- Job: keep a robot base's gear grease away from the harness that rises through the turning axis. The tube stands still.
- Datum: floor of a round recess in the base, 90 mm across and 5 ± 0.02 mm deep, with a 62 mm hole below.
- A reducer stands on the base face round the recess. Its face O-ring (2 mm cord, 80 mm mean diameter, groove 1.6 mm deep) lies over the recess. The reducer must seat on the base, not on the tube.
- A 65 x 80 x 8 mm lip seal turns with the turret; its lip touches 124 to 125 mm above the datum, at up to 225°/s.
- Turning parts round the tube have bores of 69 mm or more. A grommet begins at 130 mm.
- Inside: 13 leads, spread to 52 mm across.
- 400 a year.

The tube has to seal at both ends without a screw, because the reducer covers its foot. I give it a flange that drops into the 90 mm recess and stands 4.9 mm high, 0.1 mm under the reducer's face. The flange's height must be held to ±0.02 mm, like the recess's depth, as a general ±0.1 mm on each could leave the flange 0.1 mm proud. The gap then stays between 0.06 and 0.14 mm. The reducer therefore always seats on the base, while its O-ring, squeezed by (2 - 1.7) / 2 = 15 %, seals the flange and holds it down.

The bore is 58 mm, 3 mm clear of the leads all round. The outside is 66 mm, which leaves 1.5 mm to the turning 69 mm bore.

The top 14 mm steps down to 65 mm for the lip. This track is induction hardened and ground to Ra 0.4, as the lip rubs at up to 0.13 m/s with dust above it. The step also lets the grinding wheel plunge on the track alone. C45 takes that hardening. I turn the tube from thick-walled stock and blacken it, except on the ground seats. A 1 mm chamfer at the top helps the seal on, but it narrows the end only to 63 mm, where a 65 mm lip seal wants about 61 mm. The seal therefore goes on over a greased fitting sleeve, or its lip may fold.

CAD program (CadQuery, mm):

```python
"""J1 cable tube."""

import cadquery as cq

SLIP = 0.04

J1_SEAL = (65, 80, 8)
TUBE_OUTSIDE, TUBE_BORE, TUBE_LENGTH, TUBE_FLANGE, TUBE_FLANGE_HEIGHT, TUBE_TRACK = 66, 58, 128, 90, 5, 14  # the lip seal runs on its hardened and ground top end
TUBE_FLANGE_GAP = 0.1
edge = 1

flange_top = TUBE_FLANGE_HEIGHT - TUBE_FLANGE_GAP
track_start = TUBE_LENGTH - TUBE_TRACK

result = (
    cq.Workplane("XY")
    # flange
    .circle((TUBE_FLANGE - SLIP) / 2)
    .extrude(flange_top)
    .edges("%CIRCLE")
    .chamfer(edge)
    # tube
    .faces(">Z")
    .workplane()
    .circle(TUBE_OUTSIDE / 2)
    .extrude(track_start - flange_top)
    # seal track
    .faces(">Z")
    .workplane()
    .circle(J1_SEAL[0] / 2)
    .extrude(TUBE_TRACK)
    .faces(">Z")
    .edges()
    .chamfer(edge)
    # bore, chamfered at both ends
    .faces(">Z")
    .workplane()
    .hole(TUBE_BORE)
    .edges("%CIRCLE")
    .edges(cq.selectors.RadiusNthSelector(0))
    .chamfer(edge)
)
```
